A felt pad presses on moving wire in a coil winding machine. It hangs on the end of a bent rod and has to tilt so that it lies flat. This joint links the two; heights count from the pad plate's back.
- Pad plate: 3 mm thick. An M3 countersunk screw comes through it and stands out by 5.
- Rod end: a tongue 5 thick and 9 wide, with a 3.1 hole 4.5 from its tip. 10 mm from the hole the rod thickens to 12.
- The hole's axis lies at height 13.5, parallel to the pad plate. The rod leaves sideways, rising 10°.
- The pad must tilt at least 10° each way from there.
- Pivot: an M3 × 12 pan-head screw, head 5.6 across.
- Load: 60 N along the joint's axis.
- It is taken apart to change the felt, by the customer.
- Make 150 a year, for a dry workshop.

This is a short round post, 14 mm across and 20 high, slotted from the top. The slot is 5.1 wide, which gives the 5 mm tongue 0.1 of play. It runs right across, because the rod leaves sideways. Its floor lies 6 below the pivot against the tongue's half width of 4.5, and that difference lets the pad tilt by more than 10° each way.

The M3 screw is the pivot itself: one ear is drilled 3.4 and the other tapped, so no nut is needed. A flat milled on the drilled side gives its head a square seat. Below the slot 7.5 mm of metal is tapped M3. The pad's screw uses 5 of it and stays clear of the tongue.

The body is turned from bar, and only slot and flat are milled. The load is small, so 303 is chosen for easy cutting and tapping, and it needs no plating.

The model, in OpenSCAD:

```openscad
// Clevis.

$fn = 96;

CLEAR_3 = 3.4;  // ISO 273
CLEVIS_PIN_Z = 13.5;
CLEVIS_D = 14;
CLEVIS_L = 20;
CLEVIS_SLOT = 5.1;
CLEVIS_SLOT_Z = 7.5;
CLEVIS_FLAT = 6;
CLEVIS_FLAT_Z = 9.5;
eps = 0.01;

module bore(d, z0, z1) {
    translate([0, 0, z0 - eps])
        cylinder(d = d, h = z1 - z0 + 2 * eps);
}

module block(xs, ys, zs) {
    translate([xs[0], ys[0], zs[0]])
        cube([xs[1] - xs[0], ys[1] - ys[0], zs[1] - zs[0]]);
}

// A shaft of diameter d from z = 0 to l; edge is the chamfer of both ends.
module shaft(d, l, edge = 0.4) {
    rotate_extrude()
        polygon([
            [0, 0], [d / 2 - edge, 0], [d / 2, edge],
            [d / 2, l - edge], [d / 2 - edge, l], [0, l]
        ]);
}

difference() {
    shaft(CLEVIS_D, CLEVIS_L);
    block([-8, 8], [-CLEVIS_SLOT / 2, CLEVIS_SLOT / 2], [CLEVIS_SLOT_Z, CLEVIS_L + eps]);
    block([-8, 8], [CLEVIS_FLAT, 8], [CLEVIS_FLAT_Z, CLEVIS_L + eps]);
    bore(3, 0, CLEVIS_SLOT_Z);
    translate([0, 0, CLEVIS_PIN_Z]) {
        rotate([-90, 0, 0]) cylinder(d = CLEAR_3, h = 8);
        rotate([90, 0, 0]) cylinder(d = 3, h = 8);
    }
}
```
